Two of these stand either side of each gripper finger, 60 mm apart, and join its two parallel arms to the fingertip.

Put the origin at the outer arm's pin, x away from the gripper's middle and y toward the tip. The inner arm's pin is at (-95.0, 30.0). The fingertip's link is held by a pin at (-45.7, 123.9) and a dowel at (-37.7, 100.9), which together must keep it from turning. Pins are 11.95 mm, the dowel 8 mm; it ends 0.5 mm short of each outer face. The arms swing between 13 and 35° from the y axis, and fill the space between the two pieces.

The worst load is 1,280 N outward on the jaw, 309 mm up from the origin, shared by the two pieces. The pins' heads and screws need flat outer faces. Indoor air, some dust. A gripper has two fingers; 150 grippers a year make 600 pieces.

Everything happens in one plane, so this is a flat plate: 8 mm S355, laser-cut, with its holes reamed in a jig so that the pairs match. It is blackened.

The outline is a band drawn round the three pins, with radii of 23, 21 and 20 mm. That leaves at least 14 mm of steel beyond each 12 mm hole. A small three-cornered window lies between them.

The dowel works hardest. The jaw load acts 185 mm above the link's pin and makes 237 N m, which pin and dowel resist over only 24.4 mm. That is 9.7 kN, or 4.9 kN for each plate, and 4,900 / (8 × 7.5) = 82 MPa in the dowel's hole. The arms' pins lie about 95 mm apart across the arms, and see roughly 2 kN a plate, about 20 MPa. So 8 mm is ample, and also keeps the plate stiff sideways.

The part in CadQuery (millimetres):

```python
"""Knuckle plate. The origin lies on the gripper's axis: x runs out from it and y toward the tip, and the outer arm's pin is at (253.7, 1081.1)."""

import math
import cadquery as cq

GRIP_PLATE = 8
GRIP_PIN = 12
BAR_ROOT = (175, 865)
CRANK_ROOT = (80, 895)
BAR_LONG = 230
BAR_ANGLE = 20
KNUCKLE_PIN = (208, 1205)
LINK_DOWELS = [(216, 1182), (149, 1298)]  # they keep the finger's tip rigid


def polar(r, angle, centre=(0, 0)):
    return centre[0] + r * math.cos(math.radians(angle)), centre[1] + r * math.sin(math.radians(angle))


BAR_TIP, ROD_TIP = polar(BAR_LONG, 90 - BAR_ANGLE, BAR_ROOT), polar(BAR_LONG, 90 - BAR_ANGLE, CRANK_ROOT)


def belt(discs):
    """The outline of a band drawn tight round discs (x, y, r), taken anticlockwise."""
    pairs = list(zip(discs, [*discs[1:], discs[0]]))
    normals = [math.degrees(math.atan2(b[1] - a[1], b[0] - a[0]) - math.acos((a[2] - b[2]) / math.dist(a[:2], b[:2]))) for a, b in pairs]
    outline = cq.Workplane("XY").moveTo(*polar(discs[0][2], normals[-1], discs[0]))
    for k, (a, b) in enumerate(pairs):
        middle = normals[k - 1] + (normals[k] - normals[k - 1]) % 360 / 2
        outline = outline.threePointArc(polar(a[2], middle, a), polar(a[2], normals[k], a))
        outline = outline.lineTo(*polar(b[2], normals[k], b))
    return outline.close()


def pin_holes(plate, spots, d=GRIP_PIN):
    return plate.faces(">Z").workplane(origin=(0, 0, 0)).pushPoints(spots).cskHole(d, d + 0.8, 90)


plate = belt([(*ROD_TIP, 21), (*BAR_TIP, 23), (*KNUCKLE_PIN, 20)]).extrude(GRIP_PLATE)
window = belt([(190, 1124, 4), (226, 1113, 4), (209, 1158, 4)]).extrude(GRIP_PLATE)
plate = plate.cut(window)

plate = pin_holes(plate, [BAR_TIP, ROD_TIP, KNUCKLE_PIN])
plate = pin_holes(plate, LINK_DOWELS[:1], 8)

result = plate
```
